Owners of a pocket lighter change its flint from the rear, by taking out this piece with the feed spring on it. The body has a Ø3.9 recess 1.4 mm deep, closed by a sliding cover, and from the recess floor, the datum, an M3 × 0.5 thread 5.5 mm deep. The spring, 2.35 mm outside and 1.65 mm inside with a rate of 0.95 N/mm, ends 4.5 mm in from the datum, where it is compressed 7.2 mm with a new flint and 3.2 mm with a worn one. It should not fly out when released, a small screwdriver is the only tool, and 300 are needed a year.

The screw closes the bore, backs the spring and lets it down safely. Its shank is 4.5 mm long, so it backs out over nine turns before the thread lets go. A worn flint's spring is slack after 3.2 mm. With a new flint, 2.7 mm of compression is left, about 2.6 N, which a finger can hold.

A stem of Ø1.75 × 1.2 mm on the front end is 0.1 mm tight in the spring's coils, so the spring comes out with the screw.

The Ø3.8 head is 1.3 mm high and lies 0.1 mm below the mouth of the recess, clear of the cover. Its slot is 0.7 mm wide and deep. A 0.9 mm relief under the head lets it seat fully. Brass, turned and slotted, does not rust and runs easily in the thread.

The model, in OpenSCAD:

```openscad
// Flint screw. It carries the flint spring, and lets it down turn by turn.
//
// z = 0 is the front end of the shank, and +z points to the rear; the datum, the recess floor, is at z = 4.5.

$fn = 96;

LEAD_IN = 0.2;
RELIEF = 0.9;
DRIVER_SLOT = 0.7;
DRIVER_DEPTH = 0.7;
STEM_D = 1.75;
STEM_LENGTH = 1.2;
PLUG_D = 3;
PLUG_SHANK = 4.5;
PLUG_NECK = 2.3;
PLUG_HEAD = 3.8;
PLUG_HEAD_HEIGHT = 1.3;

eps = 0.01;

// A round piece about z, from its half section as [diameter, z].
module turned(outline) {
    rotate_extrude()
        polygon([for (p = outline) [p[0] / 2, p[1]]]);
}

STEM = [
    [0, -STEM_LENGTH],
    [STEM_D - 2 * LEAD_IN, -STEM_LENGTH],
    [STEM_D, LEAD_IN - STEM_LENGTH],
    [STEM_D, 0]
];

neck = PLUG_SHANK - RELIEF;
top = PLUG_SHANK + PLUG_HEAD_HEIGHT;

module screw() {
    turned(concat(STEM, [
        [PLUG_NECK, 0],
        [PLUG_D, (PLUG_D - PLUG_NECK) / 2],
        [PLUG_D, neck],
        [PLUG_NECK, neck],
        [PLUG_NECK, PLUG_SHANK],
        [PLUG_HEAD, PLUG_SHANK],
        [PLUG_HEAD, top],
        [0, top]
    ]));
}

module slot() {
    translate([-PLUG_HEAD, -DRIVER_SLOT / 2, top - DRIVER_DEPTH])
        cube([2 * PLUG_HEAD, DRIVER_SLOT, DRIVER_DEPTH + eps]);
}

difference() {
    screw();
    slot();
}
```
